We need 120 of these a year. Four of them fix each knee servo of a walking robot between its thigh plates, two a side and 22 mm apart, and must stop the servo from shifting under load.

From outside to inside, each one meets a 2 mm plate with a reamed 4.5 mm hole, a 2 mm spacer with a 4.6 mm hole, and the servo's case with a counterbore 4.5 mm across and 2 mm deep. An M2.5 thread follows at the bottom of the counterbore. The screw's head is 4.7 mm across and has to clamp the plate. The joint passes up to 3.8 N m, in either direction.

An M2.5 screw in a clearance hole would let the servo shift, so a hollow dowel takes the shear and the screw only clamps. Four of them share 3.8 N m: 3.8 / (2 x 0.022) = 86 N each.

The dowel is 4.45 mm across, 0.05 mm under the reamed holes, with a 2.6 mm bore for the screw. Its section of 10 mm² sees under 9 MPa, so 6061-T6 is enough, turned from bar in one chucking.

It is 5.6 mm long under the flange. Plate and spacer take 4 mm, so 1.6 mm enters the counterbore and 0.4 mm stays free at the bottom. The flange therefore seats on the plate before the end touches.

The flange is 6 mm across and 0.8 mm thick. Without it, a 4.7 mm head over a 4.5 mm hole would have almost nothing to bear on. A 0.3 mm chamfer leads the dowel in.

The model, in CadQuery:

```python
"""Thigh bush. A hollow dowel through plate and spacer into the case's counterbore: it takes the shear, and the screw only clamps."""

import cadquery as cq

CASE_PILOT_D = 4.5
BUSH_D, BUSH_L, BUSH_BORE, BUSH_FLANGE, BUSH_LEAD = CASE_PILOT_D - 0.05, 5.6, 2.6, (6, 0.8), 0.3

bush = (
    cq.Workplane("XY")
    .circle(BUSH_FLANGE[0] / 2)
    .extrude(BUSH_FLANGE[1])
    .faces("<Z")
    .workplane()
    .circle(BUSH_D / 2)
    .extrude(BUSH_L)
    .faces("<Z")
    .edges()
    .chamfer(BUSH_LEAD)
    .faces("<Z")
    .workplane()
    .hole(BUSH_BORE)
)

result = bush
```
